Needed: a 40-litre clean-water tank for a floor scrubber, 2,000 a year. It stands on a flat shelf and may fill the 250 mm up to the tank above, which rests on it with up to 36 kg. Datum: shelf top, middle line, and the rear face of the bulkhead in front. Side frames stand at ±202 mm; hoses begin 478 mm back. Two M4 thread ends stand 7 mm out of the bulkhead's rear face, at height 219, 174 mm left and 138 mm right. Screw heads 2.75 mm high stick up from the shelf, 88 and 106 mm back. M6 side mounts sit 140 and 427 mm back, at height 132, each in a 14 mm hole. Fittings: 25 mm filling port in the rear wall at height 208, mid-width; 16 mm level switches there, 150 mm right, heights 42 and 222; 16 mm outlet in the floor, 138 back and 135 left; 16 mm vent on top, 437 back and 150 left. The water surges as the robot brakes.

To hold 40 litres the tank must use nearly all the room: 458 × 388 × 250 mm outside, with 8 mm free at each side for bosses and moulding scatter. With 5 mm walls the inside is 448 × 378 × 240 mm, or 40.6 litres, and about 40 after corners and beads. That is brimful: the upper switch, 217 mm above the inside floor, marks full at about 36 litres, so 40 litres is the tank's capacity and not its working fill.

Rotational moulding in HDPE makes this closed box without a seam. The material stands detergent, and fittings can be welded to it. Edges have a 16 mm radius, so that the powder covers them evenly.

Two beads, 5 mm deep, run round the flanks, top and floor and stiffen these flat walls, which also carry the tank above; a full tank pushes on each flank with about 130 N. The front and rear walls have no bead. Standing water pushes on each with about 107 N, and a stop at 3 m/s² adds up to 40 × 3 = 120 N in front. That makes 2.5 kPa, which stresses the 5 mm wall to about 3 MPa, far below the 20 MPa or more at which HDPE yields. The front bead has a 30 mm wide floor and lies over both rows of screw heads, so the tank still sits flat. All ports are drilled after moulding.

The front wall stands 8 mm behind the bulkhead, so a plain wall would be only 1 mm behind the two M4 thread ends. Moulding scatter of 1% over the 132 mm from the front mounts is already 1.3 mm, and braking pushes the tank forward, so the ends could wear through the wall. It therefore has a round dent, 4 mm deep, behind each thread, and the gap grows to 5 mm. The dent's floor is 12 mm across, which leaves 4 mm round the thread; scatter of 1% over the 174 mm from the middle line takes 1.7 mm of that. Both dents together cost only 3 ml of water. Their sides slope as gently as the beads', and HDPE shrinks by 2% or more, which is 4.6 mm at each end, so the tank still comes out of its mould.

CAD program (CadQuery, mm):

```python
"""Clean tank.

The origin is the robot's, not the brief's datum: the shelf's top lies at z = 468, the bulkhead's rear face at x = -222,
and the middle line at y = 0. x runs to the rear, y to the right.
"""

import math
import cadquery as cq

SHELF_Z = 468
DECK_X = -60
LINK_L = 150
LINK_RISE = 20
LINK_TILT = math.degrees(math.asin(LINK_RISE / LINK_L))
PIVOT_X = DECK_X - LINK_L * math.cos(math.radians(LINK_TILT))
LIFT_X = (PIVOT_X + DECK_X) / 2
POST_AFT = 18
TANK_Y, TANK_R, BEAD = 194, 16, 5
CLEAN = {"x": (-214, 244), "z": (SHELF_Z, 718), "wall": 5, "beads": ((LIFT_X + POST_AFT / 2, 15), (90, 6)), "bosses": ((-82, 600), (205, 600))}  # a bead's x and half width
BOSS_D, FILL_D, SMALL_PORT_D = 14, 25, 16
FILL_PORT, CLEAN_OUTLET, CLEAN_VENT = (0, 676), (-84, -135), (215, -150)  # (y, z) in the rear wall, (x, y) in the floor and in the top
CLEAN_LEVELS = [(150, z) for z in (510, 690)]  # low and full
SHELL_POSTS, DENT, DENT_D = [(y, 687) for y in (-174, 138)], 4, 12  # the clean tank is dented behind these posts' threads: depth, and width of the floor
PORT_DEPTH = 9  # from 1 outside the wall


def tank_body(tank, out):
    """A rounded box with two stiffening beads round it, grown by out."""
    (x0, x1), (z0, z1) = tank["x"], tank["z"]
    mid_x, mid_z = (x0 + x1) / 2, (z0 + z1) / 2

    def section(dx, inset):
        grow = out - inset
        outline = cq.Sketch().rect(2 * (TANK_Y + grow), z1 - z0 + 2 * grow).vertices().fillet(TANK_R + grow)
        return outline.moved(cq.Location(cq.Vector(0, 0, dx)))

    body = (
        cq.Workplane("XY", origin=(mid_x, 0, mid_z))
        .box(x1 - x0 + 2 * out, 2 * (TANK_Y + out), z1 - z0 + 2 * out)
        .edges()
        .fillet(TANK_R + out)
    )

    for x, half in tank["beads"]:
        floor = half - out * math.tan(math.radians(15))
        rim = floor + (BEAD + 1) / math.tan(math.radians(30))
        waist = (
            cq.Workplane("YZ", origin=(x, 0, mid_z))
            .placeSketch(section(-rim, -1), section(-floor, BEAD), section(floor, BEAD), section(rim, -1))
            .loft(ruled=True)
        )
        ring = cq.Workplane("XY", origin=(x, 0, mid_z)).box(2 * rim, 420, z1 - z0 + 20).cut(waist)
        body = body.cut(ring)

    # dents in the front wall keep it off the thread ends
    r = DENT_D / 2 - out * math.tan(math.radians(15))
    for y, z in SHELL_POSTS:
        dent = cq.Solid.makeCone(
            r,
            r + (DENT + 1) / math.tan(math.radians(30)),
            DENT + 1,
            cq.Vector(x0 - out + DENT, y, z),
            cq.Vector(-1, 0, 0),
        )
        body = body.cut(cq.Workplane(obj=dent))
    return body


# each hole that is cut in the tank
bosses = (
    cq.Workplane("XZ", origin=(0, TANK_Y + 1, 0))
    .pushPoints(CLEAN["bosses"])
    .circle(BOSS_D / 2)
    .extrude(PORT_DEPTH)
    .mirror("XZ", union=True)
)
rear = cq.Workplane("YZ", origin=(CLEAN["x"][1] + 1 - PORT_DEPTH, 0, 0))
fill_port = rear.pushPoints([FILL_PORT]).circle(FILL_D / 2).extrude(PORT_DEPTH)
levels = (
    cq.Workplane("YZ", origin=(CLEAN["x"][1] + 1 - PORT_DEPTH, 0, 0))
    .pushPoints(CLEAN_LEVELS)
    .circle(SMALL_PORT_D / 2)
    .extrude(PORT_DEPTH)
)
outlet = (
    cq.Workplane("XY", origin=(0, 0, SHELF_Z - 1))
    .pushPoints([CLEAN_OUTLET])
    .circle(SMALL_PORT_D / 2)
    .extrude(PORT_DEPTH)
)
vent = (
    cq.Workplane("XY", origin=(0, 0, CLEAN["z"][1] + 1 - PORT_DEPTH))
    .pushPoints([CLEAN_VENT])
    .circle(SMALL_PORT_D / 2)
    .extrude(PORT_DEPTH)
)

result = (
    tank_body(CLEAN, 0)
    .cut(tank_body(CLEAN, -CLEAN["wall"]))
    .cut(bosses)
    .cut(fill_port)
    .cut(levels)
    .cut(outlet)
    .cut(vent)
)
```
